- Links a belt-driven car under a deck to the tray above, in a bench instrument that unseals microplates.
- Datum: tray's pivot axis, at the height of the car's top. X runs right, Y back.
- Car's top: X 28 to 37, Y 62 to 108. Level with it, a ball carriage's ground edge (X 37 to 46.5) is the height reference.
- The tray turns 90 degrees on a bought shoulder screw, 6 x 20 mm, with an M5 thread 9.5 long. The underside of its head belongs at Z 28.
- A 5 mm pin at X 0, Y 25 stops the swing. Its top belongs at Z 22.
- The deck's underside is at Z 10.
- With the tray out, the arm passes a panel at Y 35 to 37. Its window spans X -11 to 11 and Z -2.5 to 10.
- The belt can pull 59 N along Y, acting at Z 22.5. The deck carries the tray's weight.
- 150 a year.

The arm has to reach from the car to the pivot through a low window, and hold two upright pins at the right height. I mill it from 6061 aluminium and anodise it.

The screw's head belongs at 28 and its shoulder is 20 long, so the arm is 8 mm thick. That leaves 2 mm below the deck. An M4 button head is 2.2 high and would rub, so two countersunk screws hold the arm to the car.

The foot overlaps the carriage's ground edge by 3 mm, which sets height and level. The neck is 16 wide and clears the window by 3 mm a side. The M5 thread's end stands 1.5 below the arm, still 1 mm clear of the sill.

The pull bends the neck with 59 x 18.5 = 1090 N mm. Across a 5 mm hole, 11 x 8² / 6 = 117 mm³ remains, so the stress is 9 MPa. The stop pin is pressed into a 4.98 hole.

The model, in CadQuery:

```python
"""Car arm. Z 0 is the arm's top, 8 mm above the brief's datum."""

import cadquery as cq

PIVOT_X = 53
PIVOT_Y = 55
PEG_R = 25
PEG_HOLE = 4.98
BEAM_X = 103
CAR_Y = 140
CAR_L = 46
CAR_T = 9
ARM_T = 8
CARRIAGE_12 = (27, 45.4, 13, 20, 3.5)
CAR_X = BEAM_X - CARRIAGE_12[2]
CLEARANCE = {2.2: 2.9, 2.9: 3.2, 3: 3.4, 4: 4.5, 5: 5.5, 6: 6.6}

m, sunk = 4, 0.2
head_d = 2 * (1.12 * m + sunk)

left, right, front, back = PIVOT_X - 8, PIVOT_X + 8, CAR_Y - CAR_L / 2 - 1, CAR_Y + CAR_L / 2 + 1
corners = [
    (left, PIVOT_Y - 8, 7),
    (right, PIVOT_Y - 8, 7),
    (right, front - 16, 8),
    (CAR_X + 3, front, 3),
    (CAR_X + 3, back, 3),
    (CAR_X - 20, back, 8),
    (left, front, 20),
]

arm = cq.Workplane("XY").polyline([(x, y) for x, y, radius in corners]).close().extrude(-ARM_T)
for x, y, radius in corners:
    arm = arm.edges(cq.selectors.NearestToPointSelector((x, y, -ARM_T / 2))).fillet(radius)

arm = (
    arm.faces(">Z").workplane(origin=(0, 0, 0))
    .pushPoints([(PIVOT_X, PIVOT_Y)])
    .hole(5)
    .faces(">Z").workplane(origin=(0, 0, 0))
    .pushPoints([(PIVOT_X, PIVOT_Y + PEG_R)])
    .hole(PEG_HOLE)
    .faces(">Z").workplane(origin=(0, 0, 0))
    .pushPoints([(CAR_X - CAR_T / 2, CAR_Y + y) for y in (-17, 17)])
    .cskHole(CLEARANCE[m], head_d, 90)
)

# the pivot is the piece's origin
result = arm.translate((-PIVOT_X, -PIVOT_Y, 0))
```
